Forty times a year, a pump shaft has to be joined to the hydraulic motor standing over it. Both ends are plain 16 mm shafts, 24 mm long and 1 mm apart, each with a 5 × 5 × 20 mm feather key standing 2 mm proud; the shoulders behind them are 49 mm apart. The joint turns at up to 3,600 r/min with 36 N m, always the same way, inside a sealed pod with a 38 mm bore. Spigots line the two shafts up, and the motor must lift straight off.

With the shafts already centred by their housings, a rigid keyed sleeve is enough, and it lets the motor pull straight out. The bore is reamed to 16 mm and one 5 mm keyway is broached from end to end, so both keys share a single cut and line up.

At 47.5 mm long, the sleeve covers both keys fully and keeps 1.5 mm of end play between the shoulders. Each key presses on its flank with 36,000 / 8 = 4,500 N over about 15 × 2 mm, or 150 MPa. That suits 42CrMo4 and would be high for a soft steel.

The 30 mm outside leaves 4.7 mm of wall over the keyway and 4 mm of air in the pod's bore. The sleeve is turned all over, which keeps it balanced but for the keyway, then nickel-plated against condensation. Plugs in both ends keep the nickel out of the bore and keyway: a coat of 0.01 mm would narrow the bore by 0.02 mm, which is all the play the shafts have in it, and the motor might no longer lift off. The bare bore is greased when the sleeve is fitted.

The model, in OpenSCAD:

```openscad
// Coupling.

$fn = 96;

LEAD = 0.5;
SHAFT_D = 16;
SHAFT_L = 24;
SLEEVE_D = 30;
SLEEVE_L = 2 * SHAFT_L - 0.5;
KEY = [5, 5, 20, 3];
eps = 0.01;

function keyway_reach(d, key) = d / 2 - key[3] + key[1] + 0.3;

// A sleeve up from z = 0, with its edges broken.
module bushing(outside, bore, length, size = LEAD) {
    ri = bore / 2;
    ro = outside / 2;
    rotate_extrude()
        polygon([
            [ri + size, 0],
            [ro - size, 0],
            [ro, size],
            [ro, length - size],
            [ro - size, length],
            [ri + size, length],
            [ri, length - size],
            [ri, size]
        ]);
}

difference() {
    bushing(SLEEVE_D, SHAFT_D, SLEEVE_L);
    translate([0, -KEY[0] / 2, -eps])
        cube([keyway_reach(SHAFT_D, KEY), KEY[0], SLEEVE_L + 2 * eps]);
}
```
